- Sealed base of a robotic lawn mower, carrying everything; 3,000 a year.
- Datum: mower's centre on the ground; x rearward, z up, mm.
- Four wheel units: axes x±82.5, z80; faces y±94; 36 barrel, O-ring 37x2, M4 on 44x35.
- Blade motor plate: underside z60.6, M5 on 58 square, 30 hub below.
- Battery 70x112x68: centre x81, base z61.1; clamp feet x57/105, y±69, z104.
- Board: centre x−89, z102, screws 78x102.
- Charge contacts: x82.5, y±64.5, z67.
- Probes: x±143, y0/±68, stem 7, seat z62.
- Feeler carriers: z47, screws x±147, y±22/±48.
- Lead seals: x±126, y±35, 12 mouth at z64.5, 5° taper.
- Lid: gasket z113, screw seats z114.6, x0/±122, y±70.
- Belt covers: screws x±25, y±98, z80; 226x59 rims at y±84.4.
- Switch: M12 bush, rear wall, y−8, z78.
- Shell brackets: x±136, y±98, z113; key 23x9, spring 20x8 14 outboard; slide ±6, lift 90 N each.

So many seats at fixed places call for one moulding. Glass-filled nylon gives the stiffness that the wheel units need.

Walls and floor are 3 mm, and the sides flare by 1 degree so that the tub leaves its mould. The axle mounts face sideways, so a slide on each side forms them. The switch's hole is drilled.

The tall screw posts are cored from below, to avoid thick sections that sink. Ribs tie the lid's posts to the walls. A 10 mm fence locates the battery.

Four ears carry the shell's brackets. Each slot is 23 + 2 × 6 = 35 mm long in a 44 mm ear, which leaves 4.5 mm of plate at either end. An 8 mm deep skirt round each ear bridges that weak place, since the mower hangs there when it is carried.

The left slots leave 0.3 mm a side and guide the shell. The right ones leave 1.5 mm, because tub and shell shrink and swell differently over the 196 mm between them.

CAD program (FreeCAD, mm):

```python
"""Tub."""

import math
import FreeCAD as App
import Part
from FreeCAD import Vector

AXLE_X = 82.5  # half the wheelbase
AXLE_Z = 80
FLOAT = 6  # each way
BRACKET_X = 136
BRACKET_Y = 98
BRACKET_KEY = (23, 9)
BRACKET_PLAY = {-1: 0.3, 1: 1.5}  # a side: the left slots guide the shell, the right ones take up shrinkage and swelling
SPRING_D = 8
SPRING_FITTED = 20
SPRING_Y = 14
CARRIER_Z = 44
CARRIER_T = 3
CARRIER_SCREWS = [(147, y) for y in (-48, -22, 22, 48)]
TUB_X, TUB_Y, TUB_CORNER, TUB_WALL = 156, 83, 11, 3  # at the floor
TUB_BOTTOM, TUB_TOP, TUB_DRAFT = 56, 113, 1
FLOOR = TUB_BOTTOM + TUB_WALL
RIM_X, RIM_Y, RIM_CORNER = 161, 89, 16
SHELF_X, SHELF_END, SHELF_Y, SKIRT_T, SKIRT_H = 114, 158, 122, 2.4, 8
GASKET_SET = 1.6
LID_Z = TUB_TOP + GASKET_SET
LID_SCREWS = [(x, y) for x in (-122, 0, 122) for y in (-70, 70)]
SUPPORT_WASHER_T = 1
LEAD_SEAL_TAPER = 5
LEAD_SOCKET_D, LEAD_SOCKET_H, LEAD_BOSS_D = 12, 8.5, 16.4  # the throat passes a three-way XH plug
FLOOR_LEADS = [(x, y) for x in (-126, 126) for y in (-35, 35)]
SWITCH_Y, SWITCH_Z, SWITCH_HOLE = -8, 78, 12.2  # in the rear wall, reached under the bumper; the hole of an M12 toggle switch
MOUNT_FACE = 94
MOUNT_PITCH = (44, 35)  # a straight driver passes the pulley's flange and the belt
MOUNT_BORE, MOUNT_RING_D, SEAL_GROOVE_D, SEAL_GROOVE = 37, 44.4, 41.6, 1.5
COVER_FROM = 84.4
COVER_END = 113
COVER_HALF = 29.6
COVER_CORNER = 14
COVER_SCREW_X = 25
COVER_SEAT = 98
LAND_W, LAND_GAP, APRON_Y = 3, 0.2, 81.5  # the tub meets the cover's whole rim
SUPPORT_PITCH = 58
SUPPORT_Z = FLOOR + GASKET_SET
FLOOR_HOLE_D = 34
BATTERY, BATTERY_X, FENCE_H = (70, 112, 68), 81, 10
CLAMP_XS = BATTERY_X - 24, BATTERY_X + 24
CLAMP_FOOT_Z = 104
CLAMP_SCREW_Y = 69
CONTACT_W = 10
CONTACT_Z = 67
CONTACT_SCREW_Y = 64.5
CONTACT_HEEL = 60
MAIN_BOARD_X = -89
MAIN_BOARD_Z = 102
MAIN_BOARD_SCREWS = [(x, y) for x in (-39, 39) for y in (-51, 51)]
PROBE_X = 143
PROBE_YS = (-68, 0, 68)
PROBE_STEM_D = 7
PROBE_TOP = 62


def lean(height, degrees):
    return height * math.tan(math.radians(degrees))


def pos(x, y, z=0):
    return App.Placement(Vector(x, y, z), App.Rotation())


def on(points, frames=(App.Placement(),)):
    """The placements of these points in each of the frames."""
    return [frame * pos(x, y) for frame in frames for x, y in points]


def at(places, shape):
    """A copy of the shape at each place."""
    return [shape.transformed(place.toMatrix()) for place in places]


def boss(d, z0, z1, draft):
    """A drafted round from its root at z0 to its tip at z1, where it is d across."""
    root, tip, h = d / 2 + lean(abs(z1 - z0), draft), d / 2, abs(z1 - z0)
    low, high = (root, tip) if z1 > z0 else (tip, root)
    return Part.makeCone(low, high, h, Vector(0, 0, min(z0, z1)))


def rod(d, z0, z1):
    """A plain round."""
    return Part.makeCylinder(d / 2, abs(z1 - z0), Vector(0, 0, min(z0, z1)))


def rounded_rectangle(x0, x1, y0, y1, r, z):
    centres = [(x1 - r, y1 - r), (x0 + r, y1 - r), (x0 + r, y0 + r), (x1 - r, y0 + r)]
    arcs = [Part.makeCircle(r, Vector(x, y, z), Vector(0, 0, 1), 90 * i, 90 * i + 90) for i, (x, y) in enumerate(centres)]
    edges = []
    for i, arc in enumerate(arcs):
        following = arcs[(i + 1) % 4]
        edges += [arc, Part.makeLine(arc.Vertexes[-1].Point, following.Vertexes[0].Point)]
    return Part.Wire(edges)


def tray(xs, ys, corner, z0, z1, draft):
    """A round-cornered solid that has these sizes at z0 and narrows toward z1 by the draft."""
    wires = []
    for z, less in ((z0, 0), (z1, lean(abs(z1 - z0), draft))):
        wires.append(rounded_rectangle(min(xs) + less, max(xs) - less, min(ys) + less, max(ys) - less, corner - less, z))
    return Part.makeLoft(wires, True, True)


# turn an axle's z outward
LEFT = App.Placement(Vector(), App.Rotation(Vector(1, 0, 0), 90))
RIGHT = App.Placement(Vector(), App.Rotation(Vector(0, 0, 1), 180) * App.Rotation(Vector(1, 0, 0), 90))
SIDES = (LEFT, RIGHT)
FRONT_AXLES = [pos(-AXLE_X, 0, AXLE_Z) * side for side in SIDES]
REAR_AXLES = [pos(AXLE_X, 0, AXLE_Z) * side for side in SIDES]
COVERS = [pos(0, 0, AXLE_Z) * side for side in SIDES]
CORNERS = [(x, y) for x in (-1, 1) for y in (-1, 1)]
MOUNT_SCREWS = [(x * MOUNT_PITCH[0] / 2, y * MOUNT_PITCH[1] / 2) for x, y in CORNERS]
SUPPORT_SCREWS = [(x * SUPPORT_PITCH / 2, y * SUPPORT_PITCH / 2) for x in (-1, 1) for y in (-1, 1)]
PROBES = [(x, y) for x in (-PROBE_X, PROBE_X) for y in PROBE_YS]
CARRIER_BOSSES = [(way * x, y) for way in (-1, 1) for x, y in CARRIER_SCREWS]
BRACKETS = [App.Placement(Vector(x * BRACKET_X, y * BRACKET_Y, 0), App.Rotation(Vector(0, 0, 1), 90 - 90 * y)) for x, y in CORNERS]  # their y points outward
SPRING_Z = TUB_TOP - TUB_WALL / 2
CLAMP_SCREWS = [(x, y) for x in CLAMP_XS for y in (-CLAMP_SCREW_Y, CLAMP_SCREW_Y)]
FLOOR_SOCKETS = [pos(x, y, TUB_BOTTOM + LEAD_SOCKET_H) for x, y in FLOOR_LEADS]
SWITCH = App.Placement(
    Vector(TUB_X - TUB_WALL + lean(SWITCH_Z - FLOOR, TUB_DRAFT), SWITCH_Y, SWITCH_Z),
    App.Rotation(Vector(0, 1, 0), 90 + TUB_DRAFT))  # square to the wall's inner face
TUB_POSTS = [
    (LID_SCREWS, LID_Z, 7.5),
    ([(MAIN_BOARD_X + x, y) for x, y in MAIN_BOARD_SCREWS], MAIN_BOARD_Z, 7),
    (CLAMP_SCREWS, CLAMP_FOOT_Z, 7.5)]


def tub_body(inset):
    bottom = TUB_BOTTOM + inset
    body = tray((inset - TUB_X, TUB_X - inset), (inset - TUB_Y, TUB_Y - inset), TUB_CORNER - inset, bottom, TUB_TOP, -TUB_DRAFT)
    return body.makeFillet(3 - inset * 0.6, [e for e in body.Edges if abs(e.CenterOfMass.z - bottom) < 0.01])


def lead_cone(d, height):
    """Narrows downward."""
    return Part.makeCone(d / 2 - lean(height, LEAD_SEAL_TAPER), d / 2, height, Vector(0, 0, -height))


def cover_lands():
    """On each side a land meets the belt cover's rim; under the floor it hangs on as an apron, which shuts the belt off from the blade."""
    x, h, face = COVER_END, COVER_HALF, COVER_FROM - LAND_GAP
    land = tray((-x, x), (-h, h + 1), COVER_CORNER, APRON_Y, face, 0)
    land = land.cut(tray((LAND_W - x, x - LAND_W), (FLOOR - AXLE_Z, h - LAND_W), COVER_CORNER - LAND_W, APRON_Y, face, 0))
    under = tray((-TUB_X, TUB_X), (-APRON_Y, APRON_Y), 1, FLOOR, TUB_BOTTOM - 10, -TUB_DRAFT)
    return [side.cut(under) for side in at(COVERS, land)]


def tub_moulding():
    shelf, wall, (bx, by, _) = TUB_TOP - TUB_WALL, TUB_Y - 1.5, BATTERY
    axles = FRONT_AXLES + REAR_AXLES
    mount_screws = on(MOUNT_SCREWS, axles)
    cover_screws = on([(-COVER_SCREW_X, 0), (COVER_SCREW_X, 0)], COVERS)

    rim = [tray((-RIM_X, RIM_X), (-RIM_Y, RIM_Y), RIM_CORNER, shelf, TUB_TOP, 0)]
    for x in (-1, 1):
        rim.append(tray((x * SHELF_X, x * SHELF_END), (-SHELF_Y, SHELF_Y), 3, shelf, TUB_TOP, 0))
    tub = tub_body(0).fuse(rim).removeSplitter()
    tub = tub.fuse(cover_lands()).removeSplitter()

    skirts = []
    for x, y in CORNERS:  # a skirt stiffens each ear, from which the mower hangs when it is carried
        outer, inner = [
            tray((x * (SHELF_X + inset), x * (SHELF_END - inset)), (y * (TUB_Y - 9 + inset), y * (SHELF_Y - inset)), corner, shelf, shelf - SKIRT_H, draft)
            for inset, corner, draft in ((0, 3, 1), (SKIRT_T, 1, -1))]
        skirts.append(outer.cut(inner))
    tub = tub.fuse(skirts).removeSplitter()

    # axle mounts
    mounts = at(axles, boss(MOUNT_RING_D, wall, MOUNT_FACE, 1))
    mounts += at(mount_screws, boss(9.2, wall, MOUNT_FACE, 1))
    tub = tub.fuse(mounts).removeSplitter()
    tub = tub.fuse(at(cover_screws, boss(7.5, wall, COVER_SEAT, 1)))
    tub = tub.cut(tub_body(TUB_WALL))

    tub = tub.cut(at(axles, boss(MOUNT_BORE, MOUNT_FACE, TUB_Y - TUB_WALL - 1, 0.6)))
    tub = tub.cut(at(axles, rod(SEAL_GROOVE_D, MOUNT_FACE - SEAL_GROOVE, MOUNT_FACE)))
    tub = tub.cut(at(mount_screws, rod(5, MOUNT_FACE - 6, MOUNT_FACE)))  # for heat-set M4 inserts
    tub = tub.cut(at(mount_screws, boss(4.3, MOUNT_FACE, MOUNT_FACE - 10.5, 0.6)))
    tub = tub.cut(at(cover_screws, boss(2.6, COVER_SEAT, COVER_SEAT - 14, 0.5)))

    slots = []
    for place, (_, side) in zip(BRACKETS, CORNERS):  # slot of the bracket, and window of its spring
        for length, width, y in (
                (BRACKET_KEY[0] + 2 * FLOAT, BRACKET_KEY[1] + 2 * BRACKET_PLAY[side], 0),
                (SPRING_FITTED, SPRING_D + 2 * BRACKET_PLAY[side], SPRING_Y)):
            box = Part.makeBox(length, width, TUB_WALL, Vector(-length / 2, y - width / 2, SPRING_Z - TUB_WALL / 2))
            slots += at([place], box)
    tub = tub.cut(slots)

    # fence round the battery
    outer, inner = [
        tray((BATTERY_X - bx / 2 - gap, BATTERY_X + bx / 2 + gap), (-by / 2 - gap, by / 2 + gap), 2.4 + gap, FLOOR, FLOOR + FENCE_H, draft)
        for gap, draft in ((2.6, 1), (0.4, -1))]
    tub = tub.fuse(outer.cut(inner)).removeSplitter()

    for points, top, d in TUB_POSTS:  # cored from below
        places = on(points)
        tub = tub.fuse(at(places, boss(d, FLOOR, top, 1.5)))
        tub = tub.cut(at(places, boss(2.6, top, top - 13.5, 0.5)))
        tub = tub.cut(at(places, boss(d - 3.6, TUB_BOTTOM, top - 16, 1.5)))
    tub = tub.fuse([
        tray((x - 1.3, x + 1.3), (y + math.copysign(3.2, y), math.copysign(TUB_Y - 0.4, y)), 1, FLOOR, TUB_TOP - 6, 0.6)
        for x, y in LID_SCREWS])

    # seats of the charging contacts
    places = on([(AXLE_X, way * CONTACT_SCREW_Y) for way in (-1, 1)])
    tub = tub.fuse(at(places, boss(7.5, FLOOR, CONTACT_Z, 1)))
    tub = tub.cut(at(places, boss(2.2, CONTACT_Z, TUB_BOTTOM + 1.2, 0.5)))
    ribs = []
    for way in (-1, 1):
        for x in (AXLE_X - CONTACT_W / 2 - 1.3, AXLE_X + CONTACT_W / 2 + 1.3):
            ribs.append(tray((x - 1.2, x + 1.2), (way * (CONTACT_HEEL + 1), way * (CONTACT_HEEL + 9)), 0.8, FLOOR, CONTACT_Z + 1.5, 0.7))
    tub = tub.fuse(ribs)

    places = on(PROBES)
    tub = tub.fuse(at(places, boss(12, FLOOR, PROBE_TOP, 2)))
    tub = tub.cut(at(places, boss(PROBE_STEM_D + 0.2, PROBE_TOP, TUB_BOTTOM, 1)))

    places = on(CARRIER_BOSSES)
    tub = tub.fuse(at(places, boss(8, TUB_BOTTOM, CARRIER_Z + CARRIER_T, 1)))
    tub = tub.cut(at(places, boss(2.6, CARRIER_Z + CARRIER_T, FLOOR - 1.3, 0.5)))

    places = on(SUPPORT_SCREWS)
    tub = tub.fuse(at(places, boss(11, FLOOR, SUPPORT_Z, 5)))
    tub = tub.cut(at(places, boss(5.4, SUPPORT_Z, TUB_BOTTOM, 1)))
    tub = tub.cut(at(places, boss(10.3, TUB_BOTTOM, TUB_BOTTOM + SUPPORT_WASHER_T, 5)))
    tub = tub.cut(rod(FLOOR_HOLE_D, TUB_BOTTOM, FLOOR))

    tub = tub.fuse(at(FLOOR_SOCKETS, boss(LEAD_BOSS_D, TUB_WALL - LEAD_SOCKET_H, 0, 1)))
    tub = tub.cut(at(FLOOR_SOCKETS, lead_cone(LEAD_SOCKET_D, LEAD_SOCKET_H)))
    return tub.removeSplitter()


result = tub_moulding().cut(at([SWITCH], rod(SWITCH_HOLE, -1, TUB_WALL + 1)))
Part.show(result)
```
